Design the piece that joins a gripper to a robot's tool flange, ISO 9409-1-50-4-M6. Heights are from the flange face toward the fingers. The flange has four M6 threads on a 50 mm circle, a 6 mm dowel hole on the same circle midway between two of them, and a 63 mm register standing 2.5 mm proud of a 75 mm shoulder. The gripper has two parallel side plates, 26 mm apart inside, whose ends rest at height 6. Two M4 screws cross both plates at height 12, 6 mm either side of the axis. Between the plates, the gripper's gearmotor begins at height 16.6. Its covers close round the piece with a 68.4 mm bore from 2.5 to 6.3 mm. A 3.5 kg load sits at height 153.5, and the gripper adds 0.8 kg. The gripper must come off without being opened. 1,000 a year, indoors.

Most of this piece is round, so it is turned from 6061 bar; the tongue's flats and the bolt holes are milled. It is anodised black.

A rim 75 mm across reaches back 2.3 mm round the register. It hides the step and stops 0.2 mm short of the shoulder, so the piece seats on the flange face alone. A dowel and four countersunk M6 screws hold it, with their heads 0.2 mm below the face on which the side plates rest.

The closed gripper slides onto a tongue 10 mm long. Milled to 25.92 mm, it leaves 0.08 mm between the plates, which the cross screws close. The tongue is 33 mm wide and clears the M6 heads by 1.8 mm. With the load held level, the two cross screws, 12 mm apart, carry less than 500 N each. A 68 mm neck centres the covers.

The part in CadQuery (millimetres):

```python
"""Adapter. Mates with the flange ISO 9409-1-50-4-M6; z runs toward the fingers."""

import cadquery as cq

CLEAR = {2.5: 2.9, 3: 3.4, 4: 4.5, 5: 5.5, 6: 6.6}
SUNK_HEAD = 2.24  # ISO 10642, times the thread
LEAD_IN = 0.4
SLIP, TIGHT = 0.04, 0.02  # clearance of a pilot or a glued seat, and interference of a press fit in metal

SMALL_D = 75  # over the band
REGISTER_D = 63
TOOL_CIRCLE = 50
TOOL_DOWEL = 6
FRAME_HALF = 13
ADAPTER_RIM, ADAPTER_T, ADAPTER_NECK, TONGUE_D, TONGUE_END = 2.3, 6, 68, 33, 16
TONGUE_HALF = FRAME_HALF - SLIP
TONGUE_SCREWS = [(-6, 12), (6, 12)]

TOOL_DOWEL_SPOT = (TOOL_CIRCLE / 2, 0)


def adapter_outside():
    r, neck, tongue = SMALL_D / 2, ADAPTER_NECK / 2, TONGUE_D / 2
    return [(r - 0.3, -ADAPTER_RIM), (r, 0.3 - ADAPTER_RIM), (r, ADAPTER_RIM), (neck, ADAPTER_RIM), (neck, ADAPTER_T - LEAD_IN), (neck - LEAD_IN, ADAPTER_T),
            (tongue, ADAPTER_T), (tongue, TONGUE_END - LEAD_IN), (tongue - LEAD_IN, TONGUE_END)]


def adapter_recess():
    r = REGISTER_D / 2 + 0.05
    return [(r + LEAD_IN, -ADAPTER_RIM), (r, LEAD_IN - ADAPTER_RIM), (r, 0), (0, 0)]


tongue_sides = (
    cq.Workplane("XY", origin=(0, 0, ADAPTER_T))
    .pushPoints([(0, TONGUE_HALF + 5), (0, -TONGUE_HALF - 5)])
    .rect(40, 10)
    .extrude(20)
)
top = cq.Workplane("XY", origin=(0, 0, ADAPTER_T))
tongue_face = cq.Workplane("XZ", origin=(0, -FRAME_HALF, 0))

adapter = (
    cq.Workplane("XZ")
    .polyline([*adapter_outside(), (0, TONGUE_END), *adapter_recess()[::-1]])
    .close()
    .revolve(360, (0, 0, 0), (0, 1, 0))
    .cut(tongue_sides)
    # the screws' heads sit 0.2 below the top
    .copyWorkplane(top)
    .polarArray(TOOL_CIRCLE / 2, 45, 360, 4)
    .cskHole(CLEAR[6], SUNK_HEAD * 6 + 2 * 0.2, 90)
    .copyWorkplane(top)
    .pushPoints([TOOL_DOWEL_SPOT])
    .hole(TOOL_DOWEL - TIGHT)
    .copyWorkplane(tongue_face)
    .pushPoints(TONGUE_SCREWS)
    .hole(CLEAR[4], 2 * FRAME_HALF)
)

result = adapter
```
